Please design the axle on which a robot hand's thumb swings through 55°. It stands out from one bracket only. Take the bracket's face as zero. The bracket is 5.5 thick, with a 3 mm centre hole and four 2.7 holes on an 8 mm circle, for M2.5 × 8 screws from its far side. The thumb's hub is 20 across and lies from 3 to 12.25 mm out. It runs on two ball bearings, 5 × 10 × 4, set flush with its ends; their inner rings are 6.5 across outside. A cap, held by an M3 × 5 screw through a 1 mm web, closes the free end and must leave the bearings 0.1 of end float. The gear teeth push sideways with up to 80 N. Dry halls, two a year.

Everything hangs from one side, so the axle and a broad flange are one turned piece of C45. The flange is 20 across and 2.75 thick. The screws reach 2.5 mm into it and stop short of the hub. A 2.98 spigot in the bracket's centre hole keeps the axle true, so the screws only clamp.

Next to the flange a 6.4 mm shoulder, 0.25 high, touches only the inner ring and keeps the flange off the turning hub. The shank is 5 mm for the bearings. Even with 80 N at the far end of the hub, 9.25 mm out, it bends to only 740 / 12.3 = 60 MPa.

From the shoulder to its end the shank is 9.35 long, 0.1 more than the hub. The cap therefore tightens on the axle and not on the bearing, which gives the end float. The end is tapped M3, 5.3 deep. Only the flange's rim is painted; the rest is masked and then oiled, which is enough in dry halls. A coat of 0.03 would add 0.06 to each diameter: the bearings would not go on the shank, nor the spigot, with its 0.02 of play, into the bracket.

The model, in FreeCAD:

```python
"""Thumb axle, along x. The bracket's face is at x = 2.75, and the shank points to -x; x = 0 is the flange's face towards the hub.

THUMB_X and FLANGE_X are places across the hand, from the middle of its palm.
"""

import FreeCAD as App
import Part
from FreeCAD import Vector
from math import cos, radians, sin

LEFT = Vector(-1, 0, 0)
RIGHT = Vector(1, 0, 0)
PITCH = {2: 0.4, 2.5: 0.45, 3: 0.5, 4: 0.7}
LEAD_IN = 0.3
END_FLOAT = 0.1
THUMB_X = 5
HUB_R = 10
HUB_L = 9.25
AXLE_D, FLANGE_X, FLANGE_T, FLANGE_PCD, AXLE_PILOT, AXLE_THREAD = 5, 14.5, 2.75, 8, 3, 5.3
FLANGE_SCREWS = [(FLANGE_PCD / 2 * cos(radians(a)), FLANGE_PCD / 2 * sin(radians(a))) for a in (45, 135, 225, 315)]


def holes(shape, points, way, d, depth):
    for p in points:
        shape = shape.cut(Part.makeCylinder(d / 2, depth, Vector(*p), way))
    return shape


def tapped(shape, points, way, m, depth):
    """Thread to depth, and the tap drill two pitches further."""
    shape = holes(shape, points, way, m, depth)
    return holes(shape, points, way, m - PITCH[m], depth + 2 * PITCH[m])


def turned(profile):
    """Revolves (radius, place) points about X."""
    points = [Vector(s, r, 0) for r, s in profile]
    section = Part.Face(Part.makePolygon(points + points[:1]))
    return section.revolve(Vector(0, 0, 0), Vector(1, 0, 0), 360)


AXLE_SHOULDER, AXLE_END = THUMB_X + HUB_L - FLANGE_X, THUMB_X - END_FLOAT - FLANGE_X
AXLE_PROFILE = [
    (0, AXLE_END), (AXLE_D / 2 - LEAD_IN, AXLE_END), (AXLE_D / 2, AXLE_END + LEAD_IN), (AXLE_D / 2, AXLE_SHOULDER), (AXLE_D / 2 + 0.7, AXLE_SHOULDER), (AXLE_D / 2 + 0.7, 0),
    (HUB_R, 0), (HUB_R, FLANGE_T), (AXLE_PILOT / 2 - 0.01, FLANGE_T), (AXLE_PILOT / 2 - 0.01, FLANGE_T + 2.7), (AXLE_PILOT / 2 - 0.31, FLANGE_T + 3), (0, FLANGE_T + 3),
]

# The seam is turned into a screw hole, so that it doesn't split the shoulder's rim.
axle = turned(AXLE_PROFILE).rotated(Vector(0, 0, 0), Vector(1, 0, 0), 45)
axle = tapped(axle, [(AXLE_END, 0, 0)], RIGHT, 3, AXLE_THREAD)
axle = holes(axle, [(FLANGE_T, y, z) for y, z in FLANGE_SCREWS], LEFT, 2.5, FLANGE_T + 1)

result = axle
Part.show(result)
```
